A robot's battery pack stands on the steel chassis floor and must stay put through hard stops and knocks. This part holds it down.

- Pack: 280 mm wide, 240 mm long, 165 mm high, 11.5 kg, in a steel case.
- Its power socket stands on top, starting 85 mm to one side of the pack's lengthwise centreline. The cable there must stay free.
- The floor has four M6 threads, 45 mm either side of the pack's middle across and 138 mm either side along.
- Two foam strips, 100 × 15 × 10 mm, of EPDM to ASTM D1056 2A3, go between part and pack. They lie across it, 105 mm either side of the middle, and should be squeezed by about a third.
- The pack must not slide lengthwise.
- Dry, indoors. 60 a year.

The foam sets the height. With the underside of its top 171.7 mm above the floor, the gap over the pack is 6.7 mm, so each 10 mm strip is squeezed by a third. That should press with some 270 N, more than twice the pack's 113 N weight, and it takes up tolerance in the pack's height.

I bend one hoop from 2 mm S235. It is 120 mm wide, so its edge stays 25 mm clear of the socket. The legs stand 0.2 mm off each end of the pack and stop it sliding. The feet turn outward, with 6.6 mm holes over the floor's threads.

A window in the top and one in each leg leave bands 25 mm wide. The top window is 190 mm long and ends before the foam strips, which therefore bear on full sheet.

The piece is laser-cut and bent feet first. Zinc plating goes on all over, with no masking.

The part in CadQuery (millimetres):

```python
"""Battery strap."""

import cadquery as cq

BATTERY, STRAP_W, STRAP_T, STRAP_FOOT = (280, 240, 165), 120, 2, 28
STRAP_GAP = 6.7

STRAP_H = BATTERY[2] + STRAP_GAP
WALL = BATTERY[1] / 2 + 0.2  # inner face of the upright
END = BATTERY[1] / 2 + STRAP_FOOT + 4
R_IN = 1.25 * STRAP_T
R_OUT = R_IN + STRAP_T

# Half of the bent sheet, from the middle of the top to the end of the foot and back
strap = (
    cq.Workplane("XZ")
    .moveTo(0, STRAP_H + STRAP_T)
    .lineTo(WALL + STRAP_T - R_OUT, STRAP_H + STRAP_T)
    .tangentArcPoint((R_OUT, -R_OUT))
    .lineTo(WALL + STRAP_T, STRAP_T + R_IN)
    .tangentArcPoint((R_IN, -R_IN))
    .lineTo(END, STRAP_T)
    .lineTo(END, 0)
    .lineTo(WALL + R_OUT, 0)
    .tangentArcPoint((-R_OUT, R_OUT))
    .lineTo(WALL, STRAP_H - R_IN)
    .tangentArcPoint((-R_IN, R_IN))
    .lineTo(0, STRAP_H)
    .close()
    .extrude(STRAP_W / 2, both=True)
    .mirror("YZ", union=True)
)

holes = (
    cq.Workplane("XY")
    .rarray(BATTERY[1] + 2 * (STRAP_FOOT - 10), STRAP_W - 30, 2, 2)
    .circle(6.6 / 2)
    .extrude(STRAP_T)
)
top_window = (
    cq.Workplane("XY", origin=(0, 0, STRAP_H))
    .rect(BATTERY[1] - 50, STRAP_W - 50)
    .extrude(STRAP_T)
    .edges("|Z")
    .fillet(15)
)
side_windows = (
    cq.Workplane("YZ", origin=(0, 0, STRAP_H / 2))
    .rect(STRAP_W - 50, BATTERY[2] - 50)
    .extrude(BATTERY[1], both=True)
    .edges("|X")
    .fillet(15)
)

result = strap.cut(holes).cut(top_window).cut(side_windows)
```
